Please design the deck plate of a small quadcopter, 10,000 a year. Datum: craft centre, y toward the tail, mm.

- Pivot posts at (±34, ±77): 4.9 sleeve, 5.1 knurl to be pressed in. Fibre washers, 10.5 across, bear underneath with 170 N.
- M2 stop screws at (±20.2, ±74.8); 2.2 tray screws passing at (±24, -25) and (±24, 43).
- Press nuts, 4.2 shank: (±15.25, ±15.25), (±10, 45), (±10, 65), (±14, -50).
- Camera dampers for 5 mm holes in a 1.5 mm panel: (±7.5, -79) and (±7.5, -57).
- Sockets hang past the plate at x = ±21.4 and beyond, y -6 to 12. The stop switch needs room there too, on the +x side behind its button, y -18 to -6. A battery socket, 12 wide over its legs, hangs from y = 71 rearward.
- Cables drop through near y = -36, up to 15 either side.

Rotor lift bends the plate across its middle with 0.29 N m. A satellite receiver sits above it and must not be screened.

The dampers settle the thickness at 1.5 mm. Phenolic laminate doesn't screen the receiver and hardly creeps under the washers' constant 170 N, as a moulded thermoplastic would. It is routed from sheet with all holes in the same plane, so there is no mould to pay for.

Round lobes of 5.6 mm radius back the washers fully. The waist is notched to x = ±20.5, which leaves 0.6 to 1 mm to the hanging sockets and room for the stop switch ahead of them, and a notch in the tail edge, cut to y = 70, clears the battery socket.

Across the 41 mm waist the stress is 290 / (41 x 1.5² / 6) = 19 MPa, and about 20 MPa beside the press-nut holes at y = -15, against roughly 100 MPa for the laminate. A 34 x 12 mm window with rounded corners lets the cables down. Post holes are 5.0 mm, so the 5.1 mm knurl bites, and press-nut holes are 4.1 mm, 0.1 mm under the shank.

The model, in build123d:

```python
"""Upper plate."""

import math
from build123d import *

PIVOT_X, PIVOT_Y = 34, 77
ARM_SWEEP = 19  # an open arm's angle off the crosswise line
MOUNT_Y = -68  # the middle of its four dampers
CORNERS = {"front left": (1, -1), "front right": (-1, -1), "rear left": (1, 1), "rear right": (-1, 1)}
LOWER_PLATE_Z = 42
PLATE_T, WASHER_T, ARM_T = 1.5, 0.5, 4
PLATE_GAP = ARM_T + 2 * WASHER_T
GAP_Z = LOWER_PLATE_Z + PLATE_T
ARM_Z = GAP_Z + PLATE_GAP / 2  # the arms' middle plane
LOBE_R = 5.6  # the plates round a pivot
SLEEVE_D = 5
STOP_R = 14
STOP_AT = 190
WAIST_X = 20.5
PLATE = [(11, -84, 4), (PIVOT_X, -PIVOT_Y, LOBE_R), (35.2, -67, -3.5), (26.5, -23, 3), (WAIST_X + 4, -14.5, -4), (WAIST_X + 4, 10.5, -4), (26, 19, 3),
         (35.2, 67, -3.5), (PIVOT_X, PIVOT_Y, LOBE_R), (16, 78, 3), (8, 73, -3)]
DAMPERS = [(x, MOUNT_Y + y) for y in (-11, 11) for x in (-7.5, 7.5)]
SHARED_WINDOWS = [(0, -36, 34, 12)]
UPPER_WINDOWS = SHARED_WINDOWS + [(0, 47.5, 10, 31)]
WINDOW_R = 1.8
CLINCH_M3 = 4.2
CLINCH_GRIP = 0.1
M2_HOLE = 2.2
TAPPING_HOLE = 2.5
TRAY_SCREWS = [(x, y) for y in (-25, 43) for x in (-24, 24)]
STACK = [(x, y) for y in (-15.25, 15.25) for x in (-15.25, 15.25)]  # the 30.5 mm flight stack, M3
VIDEO_Y = 55
VIDEO_SCREWS = [(x, VIDEO_Y + y) for y in (-10, 10) for x in (-10, 10)]  # the 20 mm stack, M2
GPS_Y = -50
GPS_SCREW_X = 14
GPS_SCREWS = [(-GPS_SCREW_X, GPS_Y), (GPS_SCREW_X, GPS_Y)]
DAMPER_NECK = 5
PIVOTS = [(sx * PIVOT_X, sy * PIVOT_Y) for sx, sy in CORNERS.values()]


def polar(r, degrees, aside=0.0):
    """The point at r in that direction, moved aside to its left."""
    c, s = math.cos(math.radians(degrees)), math.sin(math.radians(degrees))
    return r * c - aside * s, r * s + aside * c


def arm_place(corner, z=ARM_Z):
    """One flat arm serves all four corners: two of them lie face down."""
    sx, sy = CORNERS[corner]
    x, y = polar(1, ARM_SWEEP)
    return Plane((sx * PIVOT_X, sy * PIVOT_Y, z), x_dir=(sx * x, sy * y, 0), z_dir=(0, 0, -sx * sy)).location


def on_arm(corner, u, v):
    """Where a point of the open arm lies in the plan."""
    p = (arm_place(corner) * Pos(u, v)).position
    return p.X, p.Y


STOPS = [on_arm(c, *polar(STOP_R, STOP_AT)) for c in CORNERS]


def belt(wheels):
    """A flat outline of lines and arcs that runs anticlockwise round wheels (x, y, r); a negative r is a hollow."""
    leave, arrive = [], []
    for (x0, y0, r0), (x1, y1, r1) in zip(wheels, wheels[1:] + wheels[:1]):
        way = math.atan2(y1 - y0, x1 - x0) - math.asin((r1 - r0) / math.hypot(x1 - x0, y1 - y0))
        out = Vector(math.sin(way), -math.cos(way))
        leave.append((Vector(x0, y0) + out * r0, Vector(math.cos(way), math.sin(way))))
        arrive.append(Vector(x1, y1) + out * r1)
    edges = []
    for k, ((start, way), end) in enumerate(zip(leave, arrive)):
        edges += [Edge.make_line(start, end), Edge.make_tangent_arc(end, way, leave[(k + 1) % len(wheels)][0])]
    return Face(Wire(edges))


def both_sides(half):
    """The +x half of a list of (x, ...), followed by its mirror image in reverse."""
    return half + [(-p[0], *p[1:]) for p in reversed(half) if p[0]]


def window_face(x, y, w, h):
    with BuildSketch() as window:
        with Locations((x, y)):
            RectangleRounded(w, h, min(WINDOW_R if min(w, h) < 5 else 2 * WINDOW_R, min(w, h) / 2 - 0.1))
    return window.face()


def plate_face():
    return belt(both_sides(PLATE))


UPPER_HOLES = {M2_HOLE: STOPS, TAPPING_HOLE: TRAY_SCREWS, CLINCH_M3 - CLINCH_GRIP: STACK + VIDEO_SCREWS + GPS_SCREWS, DAMPER_NECK: DAMPERS}
holes = UPPER_HOLES
windows = UPPER_WINDOWS

with BuildPart() as plate:
    extrude(plate_face(), amount=PLATE_T, dir=(0, 0, 1))
    for d, places in [(SLEEVE_D, PIVOTS), *holes.items()]:
        with Locations(*places):
            Hole(d / 2)
    for window in windows:
        extrude(window_face(*window), amount=PLATE_T, mode=Mode.SUBTRACT)

result = plate.part
```
